- Closes the open end of a hollow wrist corner on a space robot arm, through which a joint's screws are reached at assembly.
- Datum: the corner's mounting face and the axis of its barrel.
- Barrel: 112 mm outside, bore 106 mm, rim 96 mm above the datum. Three 3.4 mm holes through its wall at 91 mm height, at 100°, 180° and 260°.
- Inside, a 5 mm harness crosses at 48 mm height; keep above 80 mm.
- Load: its own weight at 20 g.
- Outside, the arm works near blankets and leads, so no sharp edges.
- Quantity: one a year.

The holes in the barrel ask for something behind them to screw into. So the lid has a skirt, 105.9 mm across and 10 mm deep, which slips into the bore with 0.05 mm all round. Its 4.5 mm wall takes the three M3 threads, and no screw stands on the end face.

I turn it from 7075 bar: skirt and inside first, then the top while held by the skirt. The top is 3 mm thick and ends at 104 mm height. With only its own weight to bear, about 30 N at 20 g, it could be thinner, but 3 mm matches the barrel's wall.

A 7 mm radius runs round the top edge, so a blanket or lead slides off it. The inner corner stays square. It lies just inside the start of the radius, so the wall is still 3 mm there, and thickens to about 7.5 mm at the rim. The skirt ends at 86 mm, clear of the harness.

The part in FreeCAD (millimetres):

```python
"""Corner lid."""

import FreeCAD as App
import Part
from FreeCAD import Vector

BOOM_OD = 112
HEAD_FLAT = 48
CORNER_LENGTH = 96
HOUSING_WALL = 3
COVER = 3
COVER_SKIRT = 10
COVER_SCREWS = (100, 180, 260)


def radial(diameter, z, angles):
    """Places on a barrel, looking outward."""
    outward = App.Placement(Vector(diameter / 2, 0, z), App.Rotation(Vector(0, 1, 0), 90))
    return [App.Placement(Vector(), App.Rotation(Vector(0, 0, 1), a)) * outward for a in angles]


def holes(shape, places, diameter, depth):
    """Holes sunk from each place, against the way it looks."""
    drill = Part.makeCylinder(diameter / 2, depth, Vector(0, 0, -depth))
    return shape.cut([drill.transformed(place.toMatrix()) for place in places])


def section(points):
    """Half section of a turned piece from (diameter, z) points."""
    outline = [Vector(d / 2, 0, z) for d, z in points]
    return Part.Face(Part.makePolygon(outline + outline[:1]))


def steps(*rows):
    """(diameter, from z, to z) rows as section points."""
    return [(d, z) for d, *span in rows for z in span]


CORNER_BORE = BOOM_OD - 2 * HOUSING_WALL


def corner_lid_screws(od):
    return radial(od, CORNER_LENGTH - COVER_SKIRT / 2, COVER_SCREWS)


rim, top, skirt = CORNER_LENGTH, HEAD_FLAT + BOOM_OD / 2, CORNER_BORE - 0.1
lid = section([(0, top), *steps((BOOM_OD, top, rim), (skirt, rim, rim - COVER_SKIRT), (skirt - 9, rim - COVER_SKIRT, top - COVER)), (0, top - COVER)])
lid = lid.revolve(Vector(0, 0, 0), Vector(0, 0, 1), 360)
top_edges = [e for e in lid.Edges if isinstance(e.Curve, Part.Circle) and abs(e.CenterOfMass.z - top) < 0.01]
lid = lid.makeFillet(7, top_edges)
lid = holes(lid, corner_lid_screws(skirt), 3, 5)

result = lid
Part.show(result)
```
